One million of these a year will connect LR44 button cells, 11.6 mm across and 5.4 mm thick, to soldered 0.5 mm leads at 95 mA, in a toy that shakes at 8,000 rpm; the same part serves both faces. The cell stands on edge and is pushed in upwards, and on each side of it the plastic chassis has two facing slots, 0.3 mm wide and open at the top, with outer sides 4.1 mm from the cell's mid-plane, ends 7.3 mm apart and floors 2.1 mm below the cell's centre. A door closes 3.5 mm below that centre, ribs of the cover come down to 4.1 mm above it, and on the negative face only the middle 9.4 mm may be touched.

Shaking must not break the circuit, so the contact is a spring: phosphor bronze strip, 0.2 mm thick, cut and bent in a progressive die and then nickel-plated.

A flat frame 7 mm wide drops into the slots and rests on its shoulders. Barbs bring it to 7.6 mm, so each bites 0.15 mm into a slot end. The tops of its two rails reach 4.0 mm above the cell's centre and serve as solder tags.

Between the rails a leaf, 2 mm wide and about 4.8 mm long, leans inwards at 14 degrees. It rises in the direction the cell travels, so the cell pushes it aside on the way in. The nose is bent back by 45 degrees to touch with a rounded face, 2.9 mm above the centre and well inside the negative cap. The leaf is formed 0.5 mm further in than the cell lets it sit. I estimate a press of 0.7 N, to be tested.

The model, in OpenSCAD:

```openscad
// Contact. Its back lies on z = 0, 4.1 mm from the cell's mid-plane, and its lower edge on y = 0, 3.3 mm below the
// cell's centre; the leaf points along +y, which is up, and is drawn as the cell holds it.

$fn = 96;

CELL_H = 5.4;
STRIP = 0.2;
BEND_R = 0.5;
CONTACT_Y = 4.1;
CONTACT_W = 7;
CONTACT_H = 7.3;
SHOULDER = 1.2;
BAR_W = 5.2;
BAR_H = 0.9;
LEAF_W = 2;
SLIT = 0.4;
ROOT_H = 1.2;
LEAF_ANGLE = 14;
NOSE_ANGLE = 45;
TIP_L = 0.6;
BARB = 0.3;
BARB_Z = 2.1;
BARB_L = 1.2;
LEAF_L = (CONTACT_Y - CELL_H / 2 - STRIP - (2 * BEND_R + STRIP) * (1 - cos(LEAF_ANGLE))) / sin(LEAF_ANGLE);
eps = 0.01;

// The bar and the two barbed rails; their shoulders rest in the slots, and their tops are the solder tags.
module contact_frame() {
    x = CONTACT_W / 2;
    inner = LEAF_W / 2 + SLIT;
    barb = [[x, BARB_Z], [x + BARB, BARB_Z + BARB_L / 2], [x + BARB, BARB_Z + BARB_L], [x, BARB_Z + BARB_L]];
    half = [
        [BAR_W / 2, 0], [BAR_W / 2, SHOULDER], [x, SHOULDER],
        each barb,
        [x, CONTACT_H], [inner, CONTACT_H], [inner, BAR_H]
    ];
    polygon([each half, for (i = [len(half) - 1 : -1 : 0]) [-half[i].x, half[i].y]]);
}

// The direction of a heading, and the one square to it, on its right.
function along(angle) = [cos(angle), sin(angle)];
function right(angle) = [sin(angle), -cos(angle)];

// The points of a bend about a centre, between two headings; a negative radius turns right.
function bend(centre, radius, start, end) =
    let (n = ceil(abs(end - start) * $fn / 360))
    [for (i = [0 : n]) centre + radius * right(start + (end - start) * i / n)];

tip_angle = LEAF_ANGLE - NOSE_ANGLE;

module leaf_profile() {
    root = [ROOT_H, BEND_R + STRIP];
    nose = root + (2 * BEND_R + STRIP) * right(LEAF_ANGLE) + LEAF_L * along(LEAF_ANGLE);
    tip = nose + TIP_L * along(tip_angle);
    polygon([
        // underside, from the bar to the tip
        [BAR_H - eps, 0],
        each bend(root, BEND_R + STRIP, 0, LEAF_ANGLE),
        each bend(nose, -BEND_R, LEAF_ANGLE, tip_angle),
        tip - BEND_R * right(tip_angle),
        // upper side, back to the bar
        tip - (BEND_R + STRIP) * right(tip_angle),
        each bend(nose, -(BEND_R + STRIP), tip_angle, LEAF_ANGLE),
        each bend(root, BEND_R, LEAF_ANGLE, 0),
        [BAR_H - eps, STRIP]
    ]);
}

union() {
    linear_extrude(STRIP) contact_frame();
    rotate([90, 0, 90]) linear_extrude(LEAF_W, center = true) leaf_profile();
}
```
